Two equal cameras have to sit back to back on the vertical axis of a robot, one reading labels on the floor and one reading labels overhead. Each is 66 mm long and 44 square, and is held by two ears with M4 clearance holes 29 mm from its axis, the ears ending at 35. Below is a steel pad with a 64 mm opening and M5 threads 60 mm to either side along the robot; a window comes down to 161 mm above the pad, and a belt runs 59 mm from the axis on both flanks. The robot brakes at about 1 m/s2. Production is 300 a year.

Both cameras share an axis, so one plate between them can hold the two. I bend a hat from 4 mm S235, 84 mm high. The lower camera hangs inside it with its lens 14 mm above the pad's opening, and the upper one ends 11 mm under the window.

Four M4 threads lie on a 58 mm circle. The cameras are turned a quarter to each other, so each uses its own pair and no screw runs into the other's ear. The 4 mm sheet is there for these threads as well as for stiffness on tall legs.

Inside, the hat is 84 wide, which keeps the ears' ends at 35 mm clear of the bends. Its 76 mm width supports the other pair and leaves 21 mm to the belt on each flank. The feet turn outward, with 5.5 mm holes that a key reaches from above.

CAD program (build123d, mm):

```python
"""Camera bracket, drawn with y up from the pad's top and z across the robot."""

import math
from build123d import *

CLEARANCE = 28
SIDES = (-1, 1)
FRAME_T = 6
FLOOR = CLEARANCE + FRAME_T
PAD_T = 10
CAMERA_Z, CAMERA_EARS, CAMERA_FEET = 128, 29, 60
CAMERA_HAT = (84, CAMERA_Z - FLOOR - PAD_T, 25, 4, 76)
CLEAR = {3: 3.4, 4: 4.5, 5: 5.5, 6: 6.6, 8: 9, 10: 11}  # clearance holes
Y = Vector(0, 1, 0)
Z = Vector(0, 0, 1)


def facing(origin, out, x=None):
    """A place whose z axis points along out."""
    return Plane(origin=origin, x_dir=x, z_dir=out).location


def on_circle(d, count, start=0):
    return [(d / 2 * math.cos(a), d / 2 * math.sin(a)) for a in (math.radians(start + 360 * k / count) for k in range(count))]


def cross_holes(places, d, depth):
    """Holes square to a bent wall, through its middle line."""
    with Locations(*places):
        Cylinder(d / 2, depth, mode=Mode.SUBTRACT)


def bent_section(path, t, r, z=0):
    """The section of a bent sheet along its middle line, with the inside radius r."""
    with BuildSketch(Plane.XY.offset(z)) as section:
        with BuildLine():
            FilletPolyline(*path, radius=r + t / 2)
        trace(line_width=t)
    return section.sketch


def hat_path(inside, height, foot, t, width):
    half = [(inside / 2 + t + foot, t / 2), ((inside + t) / 2, t / 2), ((inside + t) / 2, height - t / 2)]
    return [(-x, y) for x, y in half] + half[::-1]


def hat_section(hat):
    return bent_section(hat_path(*hat), hat[3], hat[3], -hat[4] / 2)


with BuildPart() as bracket:
    extrude(hat_section(CAMERA_HAT), amount=CAMERA_HAT[4], dir=Z)
    cross_holes([facing((x, CAMERA_HAT[1], z), Y) for x, z in on_circle(2 * CAMERA_EARS, 4)], 4, 4 * CAMERA_HAT[3])
    cross_holes([facing((s * CAMERA_FEET, 0, 0), Y) for s in SIDES], CLEAR[5], 4 * CAMERA_HAT[3])

result = bracket.part
```
